- Supports the sawn-off end of the bar beyond the band, and carries the length stop. 400 a year.
- Datum: the saw's deck, z up; x across the bar, y away from the band. All in mm.
- Deck: M10 threads at x -125 and 136, y 0.
- The top is level with the vise table at z 162. Bar lies between x -85 and 115.
- The band's near face is at y -47; it cuts to 4 below the top.
- Wear plate: 180 x 60 x 16, flush with the top, x -85 to 95, y -41.5 to 18.5, with M6 threads underneath at x -52 and 62, y -12.
- Stop rod: M20 stud 29 long, 35 collar, seated at x -17, y 41.5, z 101. Bar pushes the stop with 229 N, 105 off that axis.
- Pieces up to 178 long and 56 kg; coolant runs over everything.

Seen from the front this is a bridge: two legs with feet, a thick top, and a boss hanging from it for the stop rod. Cast on its side in grey iron, the whole outline draws from the sand without a core. Feet, top, pocket and the rod's pad are milled.

- The edge stands 5.5 mm from the band, so short pieces are held close to the cut.
- The 16 mm pocket leaves about 20 mm under the wear plate, which is screwed from below, so no screw head lies in the bar's way.
- The pocket is 6 mm longer than the plate at each end, which keeps the plate's square corners out of its 6 mm radii.
- The boss is 40 mm wide, with an M20 thread 32 mm deep for the 29 mm stud. A milled flat seats the collar and sets the rod square.
- The feet reach outside the legs, so the M10 screws are driven from above.

The model, in OpenSCAD:

```openscad
// Outfeed table.

$fn = 96;
eps = 0.01;

DRILL_POINT = 0.3;  // diameters
DRAFT = 1;
FILLET = 4;
STOCK = 3;
SPOT = 1.5;
BASE_W = 1100;
DECK_Z = 425;
SIDE_X = BASE_W / 2;
TABLE_Z = 587;
BED_W = 134;
OUTFEED_X0 = -110;
OUTFEED_X1 = 121;
OUTFEED_Y0 = 357;
OUTFEED_Y1 = 440;
OUTFEED_BOLTS = [-125, 136];
WEAR_PLATE_SCREWS = [-52, 62];
STOP_ROD_X = -17;
STOP_ROD_Z = 526;
STOP_ROD_THREAD = 32;
STOP_STUD = 20;
STOP_PITCH = 2.5;
STOP_BOSS = 20;

OUTFEED_H = TABLE_Z - DECK_Z;
OUTFEED_HALF = (OUTFEED_Y1 - OUTFEED_Y0) / 2;
OUTFEED_FOOT = 16;
WEAR_PLATE_T = 16;
WEAR_SCREW_Y = -12;
WEAR_SCREW_SEAT = OUTFEED_H - WEAR_PLATE_T - 18;  // the plate is screwed from below
ROD_PAD_H = 83;


function unit(v) = v / norm(v);

// The points of a square corner p between a and b, on an outline drawn in by inset.
function corner(a, p, b, r, inset) =
    let (u = unit(a - p), v = unit(b - p),
         turn = sign(u.y * v.x - u.x * v.y))  // 1 for an outer corner, -1 for an inner one
    r == 0
        ? [p + turn * inset * (u + v)]
        : let (steps = $fn / 4)
          [for (i = [0 : steps])
              let (t = 90 * i / steps)
              p + r * (u + v) - (r - turn * inset) * (v * cos(t) + u * sin(t))];

// An anticlockwise outline through [u, v, corner radius].
function outline(points, inset = 0) =
    let (n = len(points), at = [for (p = points) [p[0], p[1]]])
    [for (i = [0 : n - 1])
        each corner(at[(i + n - 1) % n], at[i], at[(i + 1) % n], points[i][2], inset)];

// An anticlockwise outline that narrows along z, as a pattern does from its parting.
module tapered(points, length, draft = DRAFT) {
    wide = outline(points);
    narrow = outline(points, length * tan(draft));
    n = len(wide);
    polyhedron(
        points = concat([for (p = wide) [p.x, p.y, 0]],
                        [for (p = narrow) [p.x, p.y, length]]),
        faces = concat(
            [[for (i = [0 : n - 1]) i]],
            [[for (i = [0 : n - 1]) 2 * n - 1 - i]],
            [for (i = [0 : n - 1]) [i, i + n, (i + 1) % n + n]],
            [for (i = [0 : n - 1]) [i, (i + 1) % n + n, (i + 1) % n]]
        ),
        convexity = 6
    );
}

module rect(u0, u1, v0, v1, radius) {
    translate([u0 + radius, v0 + radius])
        offset(r = radius)
            square([u1 - u0 - 2 * radius, v1 - v0 - 2 * radius]);
}

// A blind hole along z that ends in the drill's point.
module drilled(d, depth) {
    rotate_extrude()
        polygon([[0, -eps], [d / 2, -eps], [d / 2, depth], [0, depth + DRILL_POINT * d]]);
}

// A blind thread along z, drilled three pitches deeper.
module tapped(d, depth, pitch) {
    translate([0, 0, -eps])
        cylinder(d = d, h = depth + eps);
    drilled(d - pitch, depth + 3 * pitch);
}

module outfeed_casting() {
    x0 = OUTFEED_X0;
    x1 = OUTFEED_X1;
    foot = OUTFEED_FOOT + SPOT + 1;
    under = WEAR_SCREW_SEAT - SPOT - 1;
    leg = 15;
    left = STOP_ROD_X - STOP_BOSS;
    right = STOP_ROD_X + STOP_BOSS;
    chin = STOP_ROD_Z - DECK_Z - STOP_BOSS;
    boss = [[left, under, 6], [left, chin, STOP_BOSS - 1],
            [right, chin, STOP_BOSS - 1], [right, under, 6]];
    low = -STOCK - 1;
    top = OUTFEED_H + STOCK + 1;

    translate([0, OUTFEED_HALF + SPOT, 0])
        rotate([90, 0, 0])
            tapered([
                [x0 - 28, low, 0], [x0 + leg, low, 0], [x0 + leg, under, 12],
                each boss,
                [x1 - leg, under, 12], [x1 - leg, low, 0], [x1 + 28, low, 0],
                [x1 + 28, foot, 3], [x1, foot, FILLET],
                [x1, top, 3], [x0, top, 3],
                [x0, foot, FILLET], [x0 - 28, foot, 3]
            ], 2 * OUTFEED_HALF + SPOT);
}


difference() {
    intersection() {
        outfeed_casting();
        translate([-SIDE_X, -BED_W, 0])
            cube([2 * SIDE_X, 2 * BED_W, OUTFEED_H]);
    }

    // wear plate pocket
    translate([0, 0, OUTFEED_H - WEAR_PLATE_T])
        linear_extrude(WEAR_PLATE_T + eps)
            rect(-91, 101, -OUTFEED_HALF - 15, 19, 6);

    // wear plate screws
    for (x = WEAR_PLATE_SCREWS)
        translate([x, WEAR_SCREW_Y, WEAR_SCREW_SEAT]) {
            translate([0, 0, -eps])
                cylinder(d = 6.6, h = OUTFEED_H);
            translate([0, 0, -STOCK])
                cylinder(d = 12, h = STOCK);
        }

    // holding-down bolts
    for (x = OUTFEED_BOLTS)
        translate([x, 0, 0]) {
            translate([0, 0, -eps])
                cylinder(d = 11, h = OUTFEED_FOOT + 2 * eps);
            translate([0, 0, OUTFEED_FOOT])
                cylinder(d = 18, h = 10);
        }

    // stop rod pad and stud
    translate([0, 0, OUTFEED_H - ROD_PAD_H])
        linear_extrude(ROD_PAD_H + eps)
            rect(STOP_ROD_X - 28, STOP_ROD_X + 28, OUTFEED_HALF, OUTFEED_HALF + 24, 11);
    translate([STOP_ROD_X, OUTFEED_HALF, STOP_ROD_Z - DECK_Z])
        rotate([90, 0, 0])
            tapped(STOP_STUD, STOP_ROD_THREAD, STOP_PITCH);
}
```
